Everything that plugs into a welding robot enters at the back of its iron base. Design the plate that carries the connectors; 400 a year, one each.

Datum is the window's centre. The window is 144 × 86 mm with 12 mm corners. M5 threads lie at x −79, 0, 79 and y ±50, and the box's side is at x 96. A flat gasket goes between.

Inside the window go a power connector (cut-out 73 × 35, M4 screws on 83 × 32), an M25 encoder socket, two M12 hose fittings, an M5 earth screw and, behind, a 76 × 36 board on four press-in standoffs (4.2 mm holes on 68 × 28). M25 nuts are 35 mm over corners, M12 nuts 17.

The M25 welding socket's cable must stay outside the box. Someone will trip on it: allow 300 N at the socket, square to the plate. Dust and splashing, IP54.

One flat plate of S235, 4 mm thick and 176 × 114 mm, covers window and screws. A laser cuts every opening without a tool, and only the four M4 threads for the power connector are added.

The welding socket sits on a round tab at x 124. Its nut reaches in to x 106, so it clears the box's side by 10 mm and the cable runs past outside. The tab is 48 mm wide. A 300 N pull, 28 mm from its root, gives 300 × 28 / (48 × 4² / 6) = 66 MPa, well under the steel's 235. Hollow corners of 8 mm radius ease the root.

Within the window the power connector takes the upper left and the board the space below it. The encoder socket and hose fittings take the right. There the M25 nut, centred at x 52, y 22, still clears the window's edge.

The plate is zinc plated and not painted, so that the earth screw's lug meets metal.

The part in build123d (millimetres):

```python
"""Connector panel."""

import math
from typing import NamedTuple
from build123d import *

X = Vector(1, 0, 0)
Y = Vector(0, 1, 0)
Z = Vector(0, 0, 1)
METRIC = {3: (0.5, 3.4, 6.2, 5.5, 5.7, 1.65, 2.5), 4: (0.7, 4.5, 7.6, 7, 7.6, 2.2, 3), 5: (0.8, 5.5, 9.5, 8.5, 9.5, 2.75, 4),
          6: (1, 6.6, 11, 10, 10.5, 3.3, 5), 8: (1.25, 9, 14.5, 13, 14, 4.4, 6), 10: (1.5, 11, 17.5, 16, 17.5, 5.5, 8)}


def on(at, way):
    """The plane through a point that looks along way."""
    return Plane(at, X if abs(Vector(way).X) < 0.9 else Y, way)


class Bolts(NamedTuple):
    """A set of screws. The spots lie on the joint face, way points to the heads, and grip is what the heads clamp."""
    size: int
    length: float
    grip: float
    way: Vector
    spots: list
    kind: str = "ISO4762"

    pitch = property(lambda s: METRIC[s.size][0])
    core = property(lambda s: round(s.size - s.pitch + 0.01, 1))
    thread = property(lambda s: round(s.length - s.grip + 1.5 * s.pitch + 0.1, 1))
    drilled = property(lambda s: round(s.thread + 1.6 * s.pitch, 1))
    heads = property(lambda s: [Vector(p) + s.way * s.grip for p in s.spots])

    def moved(self, place):
        there = lambda p: (place * Pos(p)).position
        return self._replace(way=there(self.way) - place.position, spots=[there(p) for p in self.spots])


SQUEEZED = 0.8
PANEL_W = 176
PANEL_H = 114
PANEL_T = 4
PANEL_BOLTS = Bolts(5, 12, PANEL_T + SQUEEZED, Z, [Vector(x, y, -SQUEEZED) for x in (-79, 0, 79) for y in (-50, 50)])
POWER_AT, POWER_CUT = (-20, 20), (73, 35)  # size 10B heavy connector, fixed on 83 x 32
POWER_BOLTS = Bolts(4, 8, 4, Z, [Vector(POWER_AT[0] + x, POWER_AT[1] + y, PANEL_T) for x in (-41.5, 41.5) for y in (-16, 16)])
SIGNAL_AT, SOCKET_D, GAS_AT, GREASE_AT, GAS_D, EARTH_AT = (52, 22), 25, (56, -28), (30, -28), 12, (24, -8)
WELD_AT, WELD_TAB = (124, 0), 24  # the arc's socket stands beside the box, on a tab of the panel
EARTH_BOLT = Bolts(5, 12, PANEL_T, Z, [Vector(*EARTH_AT, 0)])
BOARD_AT = (-30, -22)
BOARD_HOLES = [(x, y) for x in (-34, 34) for y in (-14, 14)]


def belted(wheels, inset=0.0):
    """The face inside a band that runs anticlockwise round circles (x, y, radius); a negative radius is a hollow corner."""
    wheels = [(Vector(x, y), r - inset) for x, y, r in wheels]
    pairs = list(zip(wheels, wheels[1:] + wheels[:1]))
    heads = [math.atan2((b - a).Y, (b - a).X) + math.asin(max(-1, min(1, (r - s) / (b - a).length))) for (a, r), (b, s) in pairs]
    touch = lambda c, r, head: c + Vector(math.sin(head), -math.cos(head)) * r
    edges = []
    for k, ((a, r), (b, s)) in enumerate(pairs):
        if r:
            sweep = (heads[k] - heads[k - 1]) % math.tau if r > 0 else -((heads[k - 1] - heads[k]) % math.tau)
            edges.append(Edge.make_three_point_arc(*(touch(a, r, heads[k - 1] + sweep * t) for t in (0, 0.5, 1))))
        if (touch(a, r, heads[k]) - touch(b, s, heads[k])).length > 1e-5:
            edges.append(Edge.make_line(touch(a, r, heads[k]), touch(b, s, heads[k])))
    return Face(Wire(edges))


def outline(corners):
    """The face inside corners (x, y) or (x, y, radius)."""
    points = [Vector(c[0], c[1]) for c in corners]
    if sum(a.cross(b).Z for a, b in zip(points, points[1:] + points[:1])) < 0:
        return outline(corners[::-1])
    wheels = []
    for k, (p, c) in enumerate(zip(points, corners)):
        u, v = (points[k - 1] - p).normalized(), (points[(k + 1) % len(points)] - p).normalized()
        if len(c) > 2 and c[2]:
            p = p + (u + v).normalized() * (c[2] / math.sin(math.acos(u.dot(v)) / 2))
        wheels.append((p.X, p.Y, math.copysign(c[2], v.cross(u).Z) if len(c) > 2 else 0))
    return belted(wheels)


def oblong(w, h, r, x=0, y=0):
    return [(x + i * (w / 2 - r), y + j * (h / 2 - r), r) for i, j in ((1, 1), (-1, 1), (-1, -1), (1, -1))]


def prism(face, plane, a, b, mode=Mode.ADD):
    """Extrudes a face from a to b above a plane."""
    extrude(plane.offset(a) * face, b - a, dir=plane.z_dir, mode=mode)


def solid_of(skin):
    """Closes a skin of (radius, height) corners to the axis."""
    return [(0, skin[0][1]), *skin, (0, skin[-1][1])]


def sunk(*holes):
    """Cuts round holes, each a profile of (radius, height along way), its spots and its way."""
    add([on(p, way) * Solid.revolve(Plane.XZ * outline(profile), 360, Axis.Z) for profile, spots, way in holes for p in spots], mode=Mode.SUBTRACT)


def tapped(*sets, through=0):
    """Tapped holes, plain at the major diameter: blind, or through a wall."""
    holes = []
    for b in sets:
        r, c = b.size / 2, b.core / 2
        blind = [(0, 1), (r, 1), (r, -b.thread), (c, -b.thread), (c, -b.drilled), (0, -b.drilled - c * math.tan(math.radians(20)))]
        holes.append((solid_of([(r, -through), (r, 4)]) if through else blind, b.spots, b.way))
    sunk(*holes)


def plate(face, thickness, holes=(), slots=()):
    """A flat piece with round holes (x, y, d) and other cut-outs."""
    with BuildPart() as piece:
        prism(face, Plane.XY, 0, thickness)
        if holes:
            sunk(*((solid_of([(d / 2, -1), (d / 2, thickness + 1)]), [(x, y, 0)], Z) for x, y, d in holes))
        for slot in slots:
            prism(belted(slot), Plane.XY, 0, thickness, Mode.SUBTRACT)
    return piece.part


def clearance(bolts):
    return [(p.X, p.Y, METRIC[bolts.size][1]) for p in bolts.spots]


holes = [*clearance(PANEL_BOLTS), *clearance(EARTH_BOLT), (*SIGNAL_AT, SOCKET_D + 0.4), (*WELD_AT, SOCKET_D + 0.4), (*GAS_AT, GAS_D + 0.4), (*GREASE_AT, GAS_D + 0.4),
         *((BOARD_AT[0] + x, BOARD_AT[1] + y, 4.2) for x, y in BOARD_HOLES)]
with BuildPart() as panel:
    first, *others = oblong(PANEL_W, PANEL_H, 5)
    root = [(PANEL_W / 2 + 8, WELD_AT[1] + s * (WELD_TAB + 8), -8) for s in (-1, 1)]
    add(plate(belted([root[0], (*WELD_AT, WELD_TAB), root[1], first, *others]), PANEL_T, holes, [oblong(*POWER_CUT, 3, *POWER_AT)]))
    tapped(POWER_BOLTS, through=PANEL_T + 1)

result = panel.part
```
